We need the floating frame round a cleaning robot's floor roller. Datum: roller axis at mid-length; x left, y back, z up, in mm.
- Roller: 42 across, 145 long, 0.1 N m; it slides 6 left, then drops out by hand
- Right bush: 9 × 6, x −77 to −83. Left bearing block: 13 wide, x 73 to 81.5, travels with the roller
- Comb: 3 mm shaft at its right end, 2 mm pin at its left, both at y −11.3, z 25.5; reach 8.4; swings 65° between stops on the frame
- Gears outside the right end: 8.5 deep, the largest of radius 17.4 on the comb's axis; a separate cover closes them
- Motor: 27.7 × 37.8, y −24, z 40.6, nose 10, two M2.5 holes 16 apart
- Hinge pins: 3 mm, y −48, z 1, x −52.5 and 55.5; swing 6° up and 1.2° down from level
- Air outlet: x −26.5 to 29.5, y 5 to 18, into a rubber cuff
- Plate with the suction mouth: meets the tunnel's underside at z −5 and holds the bearing block up; clips on by two hooks at each end, y −16.2 and 15, noses at z −0.3
- Ceiling: z 36, from x −28 to 49.

Dust, hair, 7 kPa suction. 300,000 yearly.

The bush, comb bearing, motor and gears must keep their distances while the whole thing floats, so I mould tunnel and gearbox as one piece of PC-ABS.

The tunnel has 2 mm walls and opens downward, which suits both the mould's main pull and the roller's way out. It fits closely: 1.4 mm ahead of the bristles, 1 above and 0.4 behind, so most of the air has to pass through them. Over the comb the roof rises in a hump. With the frame swung up, the hump still stays under the ceiling.

The gearbox is a tub 12.4 mm deep on the right end, open sideways, with a 2.4 mm floor that carries the bush and the motor; side cores form it. The left end has a slot open at the bottom, 0.2 mm wider than the bearing block.

The outlet's rim stands 2.2 mm above the roof as a spigot for the cuff. Two slim levers run forward to the hinge pins.

The part in CadQuery (millimetres):

```python
"""Roller frame, in the robot's axes: x left, y back, z up from the floor. The brief's datum lies at (6.5, -1, 20)."""

import math
import cadquery as cq

SIDES = (1, -1)
DRAFT, RIB_DRAFT = 1.0, 0.6
COVE = 1                                 # inside corners of walls
SMALL_PILOT = 1.75
PINION = (0.5, 11, 0.3)
ROLLER_WHEEL, ROLLER_PINION = (0.5, 68, -0.3), (0.6, 17, 0)
IDLER = ROLLER_GEAR = ROLLER_PINION
PIN_BORE = 2.2
SHAFT = 6
BUSH_D = 9
COMB_SHAFT = 3
MOTOR_WALL = 1.5
SPOT_FACE = 5.4
ROLLER_HOLES = 16
ROLLER_NOSE = 10
BUSH_PRESS = 0.08                        # every bush is also shut in at both ends
Y_ROLLER = -1
Z_ROLLER = 20
X_CHAMBER, Y_CHAMBER, Z_FRAME, Z_ROOF, Z_HUMP = (-69.6, 85.6), (-23.5, 20.5), 15, 42, 49.7
FRAME_PIVOT = (-49, 21)
X_FRAME_ARMS = (-46, 62)
OUTLET = (-20, 36, 4, 17)
SPIGOT = 1.8
SNAPS, Z_SNAP = (-17.2, 14), 19


def polar(r, angle, at=(0, 0)):
    return (at[0] + r * math.cos(math.radians(angle)), at[1] + r * math.sin(math.radians(angle)))


def heading(a, b):
    return math.degrees(math.atan2(b[1] - a[1], b[0] - a[0]))


def centres(a, b):
    return a[0] * (a[1] + b[1]) / 2


def tip(gear):
    return gear[0] * (gear[1] / 2 + 1 + gear[2])


BOX = cq.Plane(origin=(X_CHAMBER[0], 0, 0), xDir=(0, -1, 0), normal=(-1, 0, 0))
BOX_OUT = (-Y_ROLLER, Z_ROLLER)
BOX_AIM, BOX_KNEE = 66, 30
BOX_IDLERS = [polar(centres(ROLLER_GEAR, IDLER), BOX_AIM, BOX_OUT)]
BOX_IDLERS += [polar(centres(IDLER, IDLER), BOX_AIM + BOX_KNEE, BOX_IDLERS[0])]
BOX_FIRST = polar(centres(IDLER, ROLLER_PINION), BOX_AIM - BOX_KNEE, BOX_IDLERS[1])
BOX_MOTOR = polar(centres(ROLLER_WHEEL, PINION), 50, BOX_FIRST)
BOX_LUGS = [polar(21.9, -44, BOX_FIRST), polar(15.6, 135, BOX_MOTOR), polar(13, 145, BOX_OUT)]
BOX_FLOOR, BOX_DEPTH, Z_BOX_FOOT = 2.4, 12.4, 12.7
Y_COMB, Z_COMB = -BOX_FIRST[0], BOX_FIRST[1]


def in_box(z):
    """A workplane in the gearbox, z out from its back."""
    return cq.Workplane(BOX).workplane(offset=z)


def section(x):
    """A workplane (y, z) for what is drawn along x."""
    return cq.Workplane("YZ", origin=(x, 0, 0))


def spread(a, ra, b, rb):
    return math.degrees(math.acos((ra - rb) / math.dist(a, b)))


def link(work, a, ra, b, rb):
    """Two circles and their tangents."""
    way, s = heading(a, b), spread(a, ra, b, rb)
    return (
        work.moveTo(*polar(ra, way + s, a))
        .threePointArc(polar(ra, way + 180, a), polar(ra, way - s, a))
        .lineTo(*polar(rb, way - s, b))
        .threePointArc(polar(rb, way, b), polar(rb, way + s, b))
        .close()
    )


def box_outline(work, inset=0):
    """Three circles and their tangents, round the gears and the motor."""
    out, first, motor = tip(ROLLER_GEAR) + 2.1 - inset, tip(ROLLER_WHEEL) + 2.3 - inset, 13.4 - inset
    way0, s0 = heading(BOX_OUT, BOX_FIRST), spread(BOX_OUT, out, BOX_FIRST, first)
    way1, s1 = heading(BOX_FIRST, BOX_MOTOR), spread(BOX_FIRST, first, BOX_MOTOR, motor)
    return (
        work.moveTo(*polar(out, way0 + s0, BOX_OUT))
        .threePointArc(polar(out, way0 + 180, BOX_OUT), polar(out, way0 - s0, BOX_OUT))
        .lineTo(*polar(first, way0 - s0, BOX_FIRST))
        .threePointArc(polar(first, (way0 - s0 + way1 - s1) / 2, BOX_FIRST), polar(first, way1 - s1, BOX_FIRST))
        .lineTo(*polar(motor, way1 - s1, BOX_MOTOR))
        .threePointArc(polar(motor, way1, BOX_MOTOR), polar(motor, way1 + s1, BOX_MOTOR))
        .lineTo(*polar(first, way1 + s1, BOX_FIRST))
        .threePointArc(polar(first, (way0 + s0 + way1 + s1) / 2, BOX_FIRST), polar(first, way0 + s0, BOX_FIRST))
        .close()
    )


def bore(d, points, z0, z1):
    return in_box(z0).pushPoints(points).circle(d / 2).extrude(z1 - z0)


def bore_across(d, at, x0, x1):
    return section(x0).moveTo(*at).circle(d / 2).extrude(x1 - x0)


def snap(x0, x1):
    return section(x0).pushPoints([(y, Z_SNAP + 1.3) for y in SNAPS]).rect(4.8, 2.6).extrude(x1 - x0)


def outlet(z, r, grow=0):
    x0, x1, y0, y1 = OUTLET
    outline = cq.Sketch().rect(x1 - x0 + 2 * grow, y1 - y0 + 2 * grow).vertices().fillet(r)
    return cq.Workplane("XY", origin=((x0 + x1) / 2, (y0 + y1) / 2, z)).placeSketch(outline)


Z_BOX_GEARS, Z_MOTOR_SEAT, BOX_BUSH, X_FRAME_END = 3, 0.6, 6, X_CHAMBER[1] + 2.4
COMB_BORE = COMB_SHAFT + 0.15
BOX_MOTOR_HOLES = [polar(ROLLER_HOLES / 2, heading(BOX_MOTOR, BOX_FIRST) + s * 90, BOX_MOTOR) for s in SIDES]
Z_SPIGOT = Z_ROOF + 4.2
CAP_W = 13
COMB_STOP = (76.5, 79)
LEVER_ROOT = (Y_CHAMBER[0] - 2.5, 18.4)

(x0, x1), (y0, y1), top = X_CHAMBER, Y_CHAMBER, Z_HUMP

# The chamber's outside and inside
outside = (
    section(x0 - BOX_FLOOR)
    .polyline([(y0 - 2, Z_FRAME), (y0 - 1.5, 42.2), (-13.7, top + 2), (-6.2, top + 2),
               (-0.2, Z_ROOF + 2), (y1 + 1.5, Z_ROOF + 2), (y1 + 2, Z_FRAME)])
    .close()
    .extrude(X_FRAME_END - x0 + BOX_FLOOR)
)
outside = outside.edges("|X and (not <Z)").filter(lambda e: abs(e.Center().y + 0.2) > 1).fillet(3)
outside = outside.edges(
    cq.selectors.NearestToPointSelector(((x0 - BOX_FLOOR + X_FRAME_END) / 2, -0.2, Z_ROOF + 2))
).fillet(COVE)

tunnel = (
    section(x0 - 1)
    .polyline([(y0, Z_FRAME), (y0 + 0.5, 41.3), (-13, top), (-7, top), (-1, Z_ROOF), (y1 - 0.5, Z_ROOF), (y1, Z_FRAME)])
    .close()
    .extrude(x1 - x0 + 2)
    .edges("|X and (not <Z)")
    .fillet(1.5)
)
core = cq.Workplane("XY", origin=((x0 + x1) / 2, 0, Z_FRAME)).rect(x1 - x0, 60).extrude(55 - Z_FRAME, taper=RIB_DRAFT)
tunnel = tunnel.intersect(core).faces("<X or >X").edges("not <Z").fillet(COVE)

# The gearbox. Its foot is flat, to leave room below when the frame sinks 1.2 degrees.
slope = math.tan(math.radians(DRAFT))
foot = (
    cq.Workplane("XZ")
    .polyline([(x0 + 1, 0), (x0 + 1, Z_BOX_FOOT - slope), (x0 - 13, Z_BOX_FOOT + 13 * slope), (x0 - 13, 0)])
    .close()
    .extrude(60, both=True)
)
frame = box_outline(in_box(0)).extrude(BOX_DEPTH, taper=DRAFT).cut(foot)
for at, to in zip(BOX_LUGS, (BOX_FIRST, BOX_MOTOR, BOX_IDLERS[0])):
    lug = link(in_box(0), at, 2.6, polar(2.5, heading(at, to), at), 3.2)
    frame = frame.union(lug.extrude(BOX_DEPTH, taper=DRAFT))

# The gearbox's back leans, to leave the mould upward.
behind_box = (
    cq.Workplane("XZ")
    .polyline([(x0, 5), (-40, 5), (-40, 120), (x0 - 115 * math.tan(math.radians(RIB_DRAFT)), 120)])
    .close()
    .extrude(100, both=True)
)
frame = frame.cut(behind_box).union(outside)

# The corner between the chamber's roof and the gearbox's back
frame = frame.edges(cq.selectors.BoxSelector((x0 - 1, y0 - 2, Z_ROLLER), (x0, 6, top + 2.1))).fillet(0.8)

# Spigot and levers
frame = frame.union(outlet(Z_ROOF + 2, 3 + SPIGOT, SPIGOT).extrude(Z_SPIGOT - Z_ROOF - 2))
for x in X_FRAME_ARMS:
    blade = (
        cq.Workplane("XY", origin=(x, (y0 - 61) / 2, Z_FRAME))
        .rect(4, y0 - 1 + 60)
        .extrude(26 - Z_FRAME, taper=RIB_DRAFT)
    )
    frame = frame.union(link(section(x - 3), FRAME_PIVOT, 3.6, LEVER_ROOT, 4).extrude(6).intersect(blade))

# Inside of the gearbox, with its bosses
hollow = (
    box_outline(in_box(BOX_DEPTH), 1.6)
    .extrude(BOX_FLOOR - BOX_DEPTH, taper=DRAFT)
    .faces(">X")
    .edges()
    .fillet(0.8)
)
frame = (
    frame.cut(hollow)
    .union(in_box(BOX_FLOOR).moveTo(*BOX_OUT).circle(BUSH_D / 2 + 1.8).extrude(0.9 + BOX_BUSH - 0.2 - BOX_FLOOR, taper=DRAFT))
    .union(bore(6.4, [BOX_FIRST], BOX_FLOOR, Z_BOX_GEARS - 0.2))
)

# Inside of the chamber, with the comb's stops
stops = (
    section(COMB_STOP[0] - 0.3)
    .pushPoints([(Y_COMB + s * 4.1, (Z_COMB + top + 0.5) / 2) for s in SIDES])
    .rect(2.2, top + 0.5 - Z_COMB)
    .extrude(COMB_STOP[1] - COMB_STOP[0] + 0.4)
    .intersect(outside)
)
frame = frame.cut(tunnel).union(stops)
frame = frame.cut(outlet(Z_ROOF - 1, 3).extrude(Z_SPIGOT - Z_ROOF + 1, taper=DRAFT))

# Seat of the roller's cap
cap = (
    section(x1 - 1)
    .moveTo(Y_ROLLER - CAP_W / 2 - 0.17, Z_FRAME)
    .lineTo(Y_ROLLER + CAP_W / 2 + 0.17, Z_FRAME)
    .lineTo(Y_ROLLER + CAP_W / 2 + 0.1, Z_ROLLER)
    .threePointArc((Y_ROLLER, Z_ROLLER + CAP_W / 2 + 0.1), (Y_ROLLER - CAP_W / 2 - 0.1, Z_ROLLER))
    .close()
    .extrude(90 - x1 + 1)
)
frame = frame.cut(cap)

# What the two side cores form, named as seen from the front: left is the gearbox's end, at -x.
left = [
    bore(BUSH_D - BUSH_PRESS, [BOX_OUT], 0.9, 8),
    bore(SHAFT + 0.6, [BOX_OUT], -1, 1),
    bore(COMB_BORE, [BOX_FIRST], -1, 8),
    bore(ROLLER_NOSE + 0.1, [BOX_MOTOR], Z_MOTOR_SEAT, 3),
    bore(2.8, BOX_MOTOR_HOLES, Z_MOTOR_SEAT, 3),
    bore(SPOT_FACE, BOX_MOTOR_HOLES, Z_MOTOR_SEAT + MOTOR_WALL, 3),
    bore(SMALL_PILOT, BOX_LUGS, BOX_DEPTH - 6, BOX_DEPTH),
    snap(x0 - 4, x0 + 0.5),
    bore_across(2.98, FRAME_PIVOT, -75, X_FRAME_ARMS[0] + 2.2),
]
right = [
    bore_across(PIN_BORE, (Y_COMB, Z_COMB), x1 - 1, 90),
    snap(x1 - 0.5, 90),
    bore_across(2.98, FRAME_PIVOT, X_FRAME_ARMS[1] - 2.2, 90),
    bore(28, [BOX_MOTOR], -0.5, Z_MOTOR_SEAT),
]
for hole in left + right:
    frame = frame.cut(hole)

result = frame
```
